- Job: sits on the propeller shaft of an underwater vehicle, between propeller and tail cone. It passes the nut's clamping force from the hub to the shaft's shoulder, and leads the water from hub to cone.
- Datum: the hub's front face, x = 0, counted toward the vehicle.
- Propeller hub: 13 mm across, bronze.
- Shaft, stainless 316: 6 mm up to a shoulder at x = 6, then 7.97 mm.
- A fixed bush flange, 15 mm across, begins at x = 14.5. Keep at least 1 mm off it, since the plastic cone grows. The cone's end is about 18 mm across.
- Turns at 2,500 rpm. A separate pin carries the torque.
- It must stay in place when the propeller is taken off.
- Sea water, to 100 m.
- 20 a year.

The collar is a stepped ring, so it is turned from bar and parted off. I use 316, like the shaft, so the two do not corrode each other.

The bore is 6.1 mm for the first 6 mm and 8 mm beyond. The step between them lands on the shaft's shoulder, and the nut can pull the hub up hard.

Outside, it starts at the hub's 13 mm and widens to 17 mm within 7 mm, close to the cone's end. Its length of 13 mm leaves 1.5 mm to the bush flange.

An M3 hole for a set screw lies at x = 9.5, over the thick part of the shaft, where the wall gives 4.5 mm of thread. The screw keeps the collar on the shaft while the propeller is off.

The part in CadQuery (millimetres):

```python
"""Propeller collar."""

import cadquery as cq

SHAFT_D = 8
PROP_X = -26
PROP_HUB_D = 13
PROP_HUB_L = 21
PROP_BORE = 6.1
FLANGE_T = 1
TIP_GAP = 1.5
COLLAR_X, COLLAR_D, COLLAR_STEP, COLLAR_SCREW_X = PROP_X + PROP_HUB_L / 2, 17, 6, 9.5
COLLAR_L = -FLANGE_T - TIP_GAP - COLLAR_X
COLLAR_OUTSIDE = [(0, PROP_HUB_D / 2 - 0.3), (0.3, PROP_HUB_D / 2), (7, COLLAR_D / 2), (COLLAR_L - 0.3, COLLAR_D / 2), (COLLAR_L, COLLAR_D / 2 - 0.3)]
COLLAR_INSIDE = [(0, PROP_BORE / 2), (COLLAR_STEP, PROP_BORE / 2), (COLLAR_STEP, SHAFT_D / 2), (COLLAR_L - 0.3, SHAFT_D / 2), (COLLAR_L, SHAFT_D / 2 + 0.3)]
COLLAR_SCREW_D, COLLAR_SCREW_DEPTH = 3, 6  # tapped: d and depth are those of the thread

screw_hole = (
    cq.Workplane("XZ", origin=(COLLAR_SCREW_X, 0, 0))
    .workplane(offset=COLLAR_D / 2 - COLLAR_SCREW_DEPTH)
    .circle(COLLAR_SCREW_D / 2)
    .extrude(COLLAR_SCREW_DEPTH + 1.5)
)

collar = (
    cq.Workplane("XY")
    .polyline(COLLAR_OUTSIDE + COLLAR_INSIDE[::-1])
    .close()
    .revolve(360, (0, 0, 0), (1, 0, 0))
    .cut(screw_hole)
)

result = collar
```
